A robot's wrist housing has a cover on each side, one over gears in oil and one over cables, and both joints need a seal, 800 a year in all. Both faces follow a belt round three circles, with x, y from the tilt axis in mm: radius 135 at (0, 0) and radius 82 at (−235, ±32); the gear side's wall lies from 0.8 to 15.5 inside this belt. Its M6 screws stand at (118.4, ±43.1), (63, ±109.1), (−21.9, ±124.1), (−120, ±115), (−235, ±105) and (−307, ±44), with 6 mm dowels at (126, 0) and (−308, 0), while the cable side uses six of these screw places. The gear cover carries shimmed bearings, so the clamped joint must stay close to 0.4 mm thick.

Bearing preload depends on this joint's thickness, so a soft rubber sheet is out. Aramid fibre sheet bound with NBR resists oil and settles little: 0.5 mm free becomes about 0.4 mm clamped.

Both faces share one outline, symmetrical about the x axis, so a single piece serves both sides. It has all fourteen holes; the cable side leaves some unused, clamped between flat faces.

The band starts at the belt's edge and is 17 mm wide. It passes the gear side's wall by 0.8 mm outside and 1.5 mm inside, so a slightly shifted casting is still covered. Screw and dowel holes are all 6.6 mm, as the dowels locate the cover and not the gasket. The narrowest strip beside a hole, at (−120, ±115), is about 4 mm. Laser cutting needs no die for an outline 452 × 270 mm.

CAD program (CadQuery, mm):

```python
"""Wrist gasket."""

import math
import cadquery as cq


def polar(radius, degrees):
    return radius * math.cos(math.radians(degrees)), radius * math.sin(math.radians(degrees))


GASKET = 0.5
CLEARANCE = {4: 4.5, 6: 6.6, 8: 9, 10: 11, 12: 13.5, 16: 17.5, 20: 22}
# gears: module, teeth, shift
BEND_PINION, BEND_WHEEL, TILT_PINION, TILT_GEAR = (1.5, 20, 0), (1.5, 115, 0), (2.5, 17, 0.3), (2.5, 90, -0.3)


def centres(a, b):
    module, teeth, _ = a
    return module * (teeth + b[1]) / 2


WRIST_R = 135
BEVEL_X = -centres(TILT_PINION, TILT_GEAR) - centres(BEND_PINION, BEND_WHEEL)
WRIST_SIDE, WRIST_WALL = [(0, 0, WRIST_R), (BEVEL_X, 32, 82), (BEVEL_X, -32, 82)], 16


def belt(wheels, grow=0):
    """The outline inside a belt laid anticlockwise round wheels (x, y, radius); a negative radius is a hollow corner."""
    wheels = [(cq.Vector(x, y), r + grow) for x, y, r in wheels]
    spans = []
    for (a, ra), (b, rb) in zip(wheels, [*wheels[1:], wheels[0]]):
        along = b - a
        out = cq.Vector(*polar(1, math.degrees(math.atan2(along.y, along.x) - math.acos((ra - rb) / along.Length))))
        spans.append((a + out * ra, b + out * rb))
    outline = cq.Workplane("XY").moveTo(spans[0][0].x, spans[0][0].y)
    for (_, q), (s, _) in zip(spans, [*spans[1:], spans[0]]):
        outline = outline.lineTo(q.x, q.y).tangentArcPoint((s.x, s.y), relative=False)
    return outline.close()


WRIST_COVER_SCREWS = [(x, side * z) for x, z in (polar(126, 20), polar(126, 60), polar(126, 100), (-120, 115), (BEVEL_X, 105), (BEVEL_X - 72, 44)) for side in (-1, 1)]
WRIST_DOWELS = [(126, 0), (BEVEL_X - 73, 0)]
wheels = WRIST_SIDE
wide = WRIST_WALL + 1
holes = WRIST_COVER_SCREWS + WRIST_DOWELS

sheet = belt(wheels).extrude(GASKET).cut(belt(wheels, -wide).extrude(GASKET))
tools = cq.Workplane("XY").pushPoints(holes).circle(CLEARANCE[6] / 2).extrude(GASKET)

result = sheet.cut(tools)
```
